Fixed inside a wood moulder, this part guides a 340 mm long slide that carries spindle and motor, 975 N in all, through 140 mm of height in chips and dust; 1,200 are needed a year. Measured from the dovetail's middle and the lower mounting pad's centre, two 50 mm high pads, 380 mm apart, have M12 threads at x -109 and 107 and, at x 0, 8 mm holes for stepped pins with 6 mm shanks; the slide's 60 degree dovetail, 170 wide and 20 deep, ends 18 mm before the pads, takes a 10 mm gib on its left with an M12 lock screw at height 180, and its lower end travels from -80 to 60. A gear carrier seats 38 mm before the pads on four M8 screws (x 109.5 and 169.5, heights 133 and 189), with two 6 mm dowels at the same x and height 161, and brings the 975 N 112 mm further forward, while the cutter pushes with 300 N at up to height 543.

Straight, stiff ways and a seat for the lift gear belong in one piece, so that the screw stays parallel to the slide. Sand cast iron gives that shape and can be scraped.

- **Length:** 430 mm keeps at least 280 mm of the slide engaged when it is lowest.
- **Ways:** the groove is 181 mm wide at its foot, for the dovetail, the gib and 1 mm of setting. Two lands, about 45 and 35 mm wide, carry the slide; the floor between them is sunk, so less is scraped.
- **Gib:** four M8 threads through the left cheek set it along its length, and an M12 thread between them takes the lock.
- **Back:** feet standing 3 mm proud meet the pads, so only they need facing. The cutter loads the upper one with 300 x 543 / 380 = 429 N.
- **Ear:** the right side widens only beside the gear carrier, for its M8 threads and two 6 mm dowels.

A side nipple feeds grease to the flank.

CAD program (CadQuery, mm):

```python
"""Guide.

The dovetail's middle is at x = -25, the lower pad's centre at z = 20 and the pads' face at y = 170; y runs to the back.
"""

import math
import cadquery as cq

PITCH = {4: 0.7, 5: 0.8, 6: 1, 8: 1.25, 10: 1.5, 12: 1.75}  # coarse threads
CLEARANCE = {4: 4.5, 5: 5.5, 6: 6.6, 8: 9, 10: 11, 12: 13.5}  # ISO 273 holes
DRAFT = 1
CAST_STOCK = 3
CAST_R = 4
WHEEL_X = 72
WHEEL_Z = 545
WAY_X, WAY_Y, CHEEK_Y, WAY_ANGLE, WAY_RELIEF, GIB_T = (-110, 60), 152, 132, 60, 3, 10
GUIDE_X, GUIDE_BACK, GUIDE_Z, GUIDE_L, EAR_X = (-148, 100), 170, 320, 430, 158
GUIDE_BOLTS_X, GUIDE_PADS_Z, GUIDE_PIN_X = (-134, 82), (20, 400), sum(WAY_X) / 2
GUIDE_PIN_SHANK = (6, 9)
GUIDE_BOLTS = [(x, z) for z in GUIDE_PADS_Z for x in GUIDE_BOLTS_X]
GUIDE_FEET, GUIDE_HOLDS = ((3, 48), (372, GUIDE_L - 3)), [(x, z) for x in (-55, 5) for z in (85, 210, 335)]
GUIDE_PARTING, GUIDE_WAY, LAND_W, EAR_Z = GUIDE_BACK - 3, (WAY_X[0] - GIB_T - 1, WAY_X[1] + 0.05), 35, WHEEL_Z - GUIDE_Z
GUIDE_COUNTERBORE, GUIDE_CHEEK, GIB_SCREW_RELIEF, NIPPLE_SEAT = (20, 13), 40, 12, (12, 3)
GIB_SCREWS_Z = (50, 130, 270, 350)
HEIGHT_LOCK_Z = 200
GIB_Y = 142
WAY_NIPPLE_Z = 260
LOCK_ROD_D = 12
GREASE_WAY = 4
NIPPLE_TAPPED = 8
CARRIER_TAPPED = 20
CENTRES = 42.5
SCREW_X = WHEEL_X + CENTRES
CARRIER_BOLTS = [(x, z) for x in (-30, 30) for z in (-16, -72)]
CARRIER_DOWELS = [(-30, -44), (30, -44)]
DOWEL_D = 6
CARRIER_H = 88


def core_d(d):
    """The tap drill of a coarse thread."""
    return round(d - PITCH[d] + 0.01, 1)


def flank(y):
    """How far the dovetail's flank stands in from its foot at depth y."""
    return (WAY_Y - y) / math.tan(math.radians(WAY_ANGLE))


CARRIER_THREADS, GUIDE_DOWELS = ([(SCREW_X + x, EAR_Z + z) for x, z in places] for places in (CARRIER_BOLTS, CARRIER_DOWELS))
GUIDE_PINS = [(GUIDE_PIN_X, z) for z in GUIDE_PADS_Z]
GIB_THREADS = [(8, GIB_SCREWS_Z), (LOCK_ROD_D, [HEIGHT_LOCK_Z])]  # M8 gib screws, M12 height lock


def guide_casting():
    """Parted at its back, where it stands on two feet. The ear on its right takes the gear carrier."""
    x0, x1, (z0, z1), front = GUIDE_X[0] - CAST_STOCK - 1, GUIDE_X[1], (EAR_Z - CARRIER_H - 4, EAR_Z + 4), CHEEK_Y - CAST_STOCK
    c, d = WAY_X[0] + LAND_W, WAY_X[1] - LAND_W
    land, relief = WAY_Y - CAST_STOCK, WAY_Y + 6

    casting = (
        cq.Workplane("XZ", origin=(0, GUIDE_PARTING, 0))
        .moveTo(x0, 0)
        .lineTo(x1 - 6, 0).tangentArcPoint((6, 6))
        .lineTo(x1, z0 - 10).tangentArcPoint((10, 10))
        .lineTo(EAR_X - 6, z0).tangentArcPoint((6, 6))
        .lineTo(EAR_X, z1 - 6).tangentArcPoint((-6, 6))
        .lineTo(x1 + 10, z1).tangentArcPoint((-10, 10))
        .lineTo(x1, GUIDE_L - 6).tangentArcPoint((-6, 6))
        .lineTo(x0, GUIDE_L)
        .close()
        .extrude(GUIDE_PARTING - front, taper=DRAFT)
    )
    for low, high in GUIDE_FEET:
        outline = cq.Sketch().rect(high - low, x1 - x0 - 6).vertices().fillet(3)
        foot = (
            cq.Workplane("ZX", origin=((x0 + x1) / 2, GUIDE_PARTING, (low + high) / 2))
            .placeSketch(outline)
            .extrude(GUIDE_BACK + CAST_STOCK - GUIDE_PARTING, taper=5)
        )
        casting = casting.union(foot)

    # the roots of the feet
    casting = casting.edges(
        cq.selectors.BoxSelector(
            (x0 + 2, GUIDE_PARTING - 0.1, 2), (x1 - 2, GUIDE_PARTING + 0.1, GUIDE_L - 2), boundingbox=True
        )
    ).fillet(2.5)

    # the relief between the lands
    groove = (
        cq.Sketch()
        .polygon([(c - 1, land), (c + 1, relief), (d - 1, relief), (d + 1, land), (c - 1, land)])
        .vertices(">Y")
        .fillet(CAST_R)
    )
    return casting.cut(cq.Workplane("XY").placeSketch(groove).extrude(GUIDE_L))


(x0, x1), (left, right), deep = GUIDE_X, GUIDE_WAY, GUIDE_BACK - CHEEK_Y

guide = guide_casting().intersect(
    cq.Workplane("XY", origin=(x0, CHEEK_Y, 0)).box(EAR_X - x0, deep, GUIDE_L, centered=False)
)

dovetail = (
    cq.Workplane("XY")
    .polyline([(left, WAY_Y), (left + flank(CHEEK_Y), CHEEK_Y), (right - flank(CHEEK_Y), CHEEK_Y), (right, WAY_Y)])
    .close()
    .extrude(GUIDE_L)
)
guide = guide.cut(dovetail)
guide = guide.cut(
    cq.Workplane("XY", origin=(left, WAY_Y - WAY_RELIEF, 0)).box(right - left, WAY_RELIEF, GUIDE_L, centered=False)
)  # corners relieved for the scraper

# holes from the front
cheek = cq.Workplane("XZ", origin=(0, CHEEK_Y, 0))
guide = guide.copyWorkplane(cheek).pushPoints(GUIDE_BOLTS).cboreHole(CLEARANCE[12], *GUIDE_COUNTERBORE)
guide = (
    guide.copyWorkplane(cheek)
    .pushPoints(CARRIER_THREADS)
    .cboreHole(core_d(8), 8, CARRIER_TAPPED, depth=CARRIER_TAPPED + 3 * PITCH[8])
)
guide = guide.copyWorkplane(cheek).pushPoints(GUIDE_DOWELS).hole(DOWEL_D)
guide = guide.copyWorkplane(cheek).pushPoints(GUIDE_PINS).hole(GUIDE_PIN_SHANK[0])
guide = guide.copyWorkplane(cheek).pushPoints(GUIDE_HOLDS).hole(CLEARANCE[6])  # for the milling fixture

# gib screws and height lock, from the left
gib_side = cq.Workplane("ZY", origin=(x0, GIB_Y, 0))
for d, heights in GIB_THREADS:
    guide = (
        guide.copyWorkplane(gib_side)
        .pushPoints([(z, 0) for z in heights])
        .cboreHole(d, d + 1, GIB_SCREW_RELIEF, depth=GUIDE_CHEEK)
    )

# grease nipple, from the right
nipple = cq.Workplane("YZ", origin=(x1, GIB_Y, WAY_NIPPLE_Z))
seat_d, seat = NIPPLE_SEAT
guide = guide.copyWorkplane(nipple).pushPoints([(0, 0)]).cboreHole(6, seat_d, seat, depth=seat + NIPPLE_TAPPED)
guide = guide.copyWorkplane(nipple).pushPoints([(0, 0)]).hole(core_d(6), seat + NIPPLE_TAPPED + 3 * PITCH[6])
guide = guide.copyWorkplane(nipple).pushPoints([(0, 0)]).hole(GREASE_WAY, seat + GUIDE_CHEEK + 8)  # to the flank

result = guide
```
